A worm shaft has to be held against a bronze wheel in a camera head's pan drive. Lengths run along the worm's axis from the wall that carries this part.

Two 12 x 28 x 8 bearings, face to face, lie at 2.5 to 10.5 and 60.5 to 68.5 mm, with a 0.5 mm shim behind the first. A motor plate lands at 68.5 mm, closes the second bearing in and needs four M4 threads on a 27 mm square. The worm is 27.5 mm across and goes in from that end.

The wheel, 79 mm across and 15 mm wide, has its centre 50 mm to one side, at 35.5 mm.

The wall has four 6.6 mm holes on a 27 mm square for M5 screws, and a 4 mm dowel, 5 mm proud, 23 mm from the worm's axis, parallel to it and level with it in the wheel's direction. Backlash is set by swinging about that dowel. A bearing cartridge, 80 mm across, stands on the wheel's axis on the side away from the dowel, and ends 12.5 mm short of the worm's axis.

Worm thrust: 1.0 kN either way. 3,000 a year.

The thrust runs along the worm, so I want one stiff tube from wall to motor plate. An extruded 6061-T6 section, 36 mm square with a 24 mm hole, gives that. It is sawn, then faced to 68.5 mm.

One bore of 28.02 mm, from the plate's end, holds both bearings in line and lets the worm in. It stops 2 mm short of the wall. The lip left there carries the thrust: 1000 N / (π x 28 x 2 mm²) = 6 MPa in shear.

The wheel's side is milled open from 11 to 60 mm, which clears the wheel by about 1.5 mm and the cartridge by 0.5 mm lengthwise, and still leaves both bearings fully housed. The M5 threads at the wall and the M4 threads at the plate use the solid ends.

An ear along the section takes the dowel, in a hole 0.02 mm over size. The M5 screws have 0.8 mm of play in the wall's holes, enough to move the worm by almost 0.5 mm away from the wheel. Toward the wheel the cartridge stops it sooner: the block's far edge, 40 mm from the dowel, has 0.4 mm to go, so the worm moves 0.4 x 23 / 40 = 0.2 mm.

CAD program (build123d, mm):

```python
"""Pan block. The origin is on the worm's axis, level with the wheel's centre: the wall is at z = -35.5 and the motor plate at z = 33. The wheel lies on -x, the dowel on -y."""

import math
from functools import cache
from build123d import *

PITCH = {3: 0.5, 4: 0.7, 5: 0.8, 6: 1.0}
RETAINED = 0.02
WORM_BEARING = (12, 28, 8)
WORM_SPAN = 25
WORM_SHIM = (20, 27.9, 0.5)  # DIN 988, packed in steps of 0.05 until the worm has 0.04 of end play at most
WORM_BLOCK, WORM_BLOCK_ENDS, WORM_CORNER = 36, (-35.5, 33), 13.5
PAN_EAR = (7, 29)
PAN_DOWEL = 23
HANGING = (Align.CENTER, Align.CENTER, Align.MAX)


def tan(degrees):
    return math.tan(math.radians(degrees))


def turned(points):
    """A solid of revolution about z through (radius, z)."""
    with BuildPart() as part:
        with BuildSketch(Plane.XZ):
            Polygon(*points, align=None)
        revolve(axis=Axis.Z)
    return part.part


def drill_depth(d, depth):
    """How deep the tap drill's full diameter goes under a thread of that depth."""
    return depth + 2 * PITCH[d]


@cache
def tapped(d, depth):
    """A blind tapped hole from z = 0 down, with its tap drill and point."""
    core, floor = (d - PITCH[d]) / 2, -drill_depth(d, depth)
    return turned([(0, 0.5), (d / 2, 0.5), (d / 2, -depth), (core, -depth), (core, floor), (0, floor - core / tan(59))])


def tap_holes(holes):
    """Cuts the holes (place, thread, depth) in the part being built."""
    add([place * tapped(d, depth) for place, d, depth in holes], mode=Mode.SUBTRACT)


def slab(x0, x1, y0, y1, z0, z1):
    return Solid.make_box(x1 - x0, y1 - y0, z1 - z0, Plane(origin=(x0, y0, z0)))


DOWN = Rot(180, 0, 0)
WORM_CORNERS = [(a * WORM_CORNER, b * WORM_CORNER) for a in (-1, 1) for b in (-1, 1)]
DOWEL = (4, 10)
DOWEL_FIT = 0.02
WORM_LIP, WORM_WINDOW = 24, (-7, 24.5)
WORM_PLATE_HOLES = [(Pos(x, y, WORM_BLOCK_ENDS[1]), 4, 8.5) for x, y in WORM_CORNERS]
PAN_BLOCK_HOLES = [(Pos(x, y, WORM_BLOCK_ENDS[0]) * DOWN, 5, 11) for x, y in WORM_CORNERS]
WORM_BORE_DEPTH = 2 * (WORM_SPAN + WORM_BEARING[2]) + WORM_SHIM[2]
PAN_DOWEL_DEPTH = 7


def pan_block_section():
    """The extruded section: the outline of a square tube with an ear for the dowel, and the diameter of its hole."""
    half, (wide, tip) = WORM_BLOCK / 2, PAN_EAR
    return [(-half, -half), (-wide + 2, -half), (-wide + 2, -tip), (wide - 2, -tip), (wide - 2, -half), (half, -half), (half, half), (-half, half)], WORM_LIP


def bearing_block(section):
    """A worm's block: bored for both bearings, opened for the wheel, and tapped for the motor's plate."""
    (outline, void), (back, front) = section, WORM_BLOCK_ENDS
    with BuildPart() as part:
        with BuildSketch(Plane.XY.offset(back)) as tube:
            Polygon(*outline, align=None)
            fillet(tube.vertices(), 0.8)
            Circle(void / 2, mode=Mode.SUBTRACT)
        extrude(amount=front - back)
        with Locations((0, 0, front)):
            Cylinder((WORM_BEARING[1] + RETAINED) / 2, WORM_BORE_DEPTH, align=HANGING, mode=Mode.SUBTRACT)
            Cone(WORM_BEARING[1] / 2 - 0.1, WORM_BEARING[1] / 2 + 0.4, 0.5, align=HANGING, mode=Mode.SUBTRACT)
        add(slab(-30, WORM_WINDOW[0], -30, 30, -WORM_WINDOW[1], WORM_WINDOW[1]), mode=Mode.SUBTRACT)
        tap_holes(WORM_PLATE_HOLES)
    return part.part


r = (DOWEL[0] + DOWEL_FIT) / 2
with BuildPart() as part:
    add(bearing_block(pan_block_section()))
    tap_holes(PAN_BLOCK_HOLES)
    add(Pos(0, -PAN_DOWEL, WORM_BLOCK_ENDS[0]) * turned([(0, 0), (r, 0), (r, PAN_DOWEL_DEPTH), (r - 0.06, PAN_DOWEL_DEPTH + 1), (0, PAN_DOWEL_DEPTH + 2.2)]), mode=Mode.SUBTRACT)

result = part.part
```
